Between a drone's belly and its camera mount we need a carrier that hangs on rubber. The camera load is 2.5 kg, and a hard landing makes it 75 N.

With the camera's axis as the datum, four rubber buffers with M3 threads hang from the deck at 27 mm fore and aft and 27 mm to each side. The mount below has a 50 mm flange with four M3 threads at 15 mm fore and aft and 15 mm to each side. A lead comes down on the axis. In case a buffer tears, two fixed M4 screws hang from the frame 39 mm to each side, with heads 7.6 mm wide. They must catch the carrier, yet not touch it in flight. Quantity: 60 a year.

All the connections are holes in one plane, so I rout a flat plate from 2.5 mm phenolic laminate. It is 68 x 96 mm, longer across the craft, where it has to reach the two safety screws.

The load comes in at 15 mm from the middle and leaves at 27. Half of 75 N over those 12 mm is 450 N mm. Even across the middle, where a 20 mm hole leaves 48 mm of width, the modulus is 50 mm³, so the stress is only 9 MPa.

The safety screws pass through 6.2 mm holes. Round a 4 mm screw that leaves 1.1 mm on every side for the rubber to work, while a 7.6 mm head cannot slip through. If a buffer tears, the plate drops onto the heads.

A 20 mm hole in the middle lets the lead down into the mount.

CAD program (CadQuery, mm):

```python
"""Payload plate."""

import cadquery as cq

PLATE_T = 2.5
PAYLOAD_PLATE = (68, 96)
PAYLOAD_DAMPERS = 54
PAYLOAD_SCREWS = 30
CATCH_Y = 39
CATCH_HOLE = 6.2

size = PAYLOAD_PLATE
t = PLATE_T
r = 6

holes = (
    cq.Workplane("XY")
    .rarray(PAYLOAD_DAMPERS, PAYLOAD_DAMPERS, 2, 2)
    .circle(3.4 / 2)
    .extrude(t)
    .union(cq.Workplane("XY").rarray(PAYLOAD_SCREWS, PAYLOAD_SCREWS, 2, 2).circle(3.4 / 2).extrude(t))
    .union(cq.Workplane("XY").circle(20 / 2).extrude(t))
    .union(cq.Workplane("XY").pushPoints([(0, CATCH_Y), (0, -CATCH_Y)]).circle(CATCH_HOLE / 2).extrude(t))
)

result = (
    cq.Workplane("XY")
    .box(*size, t, centered=(True, True, False))
    .edges("|Z")
    .fillet(r)
    .cut(holes)
)
```
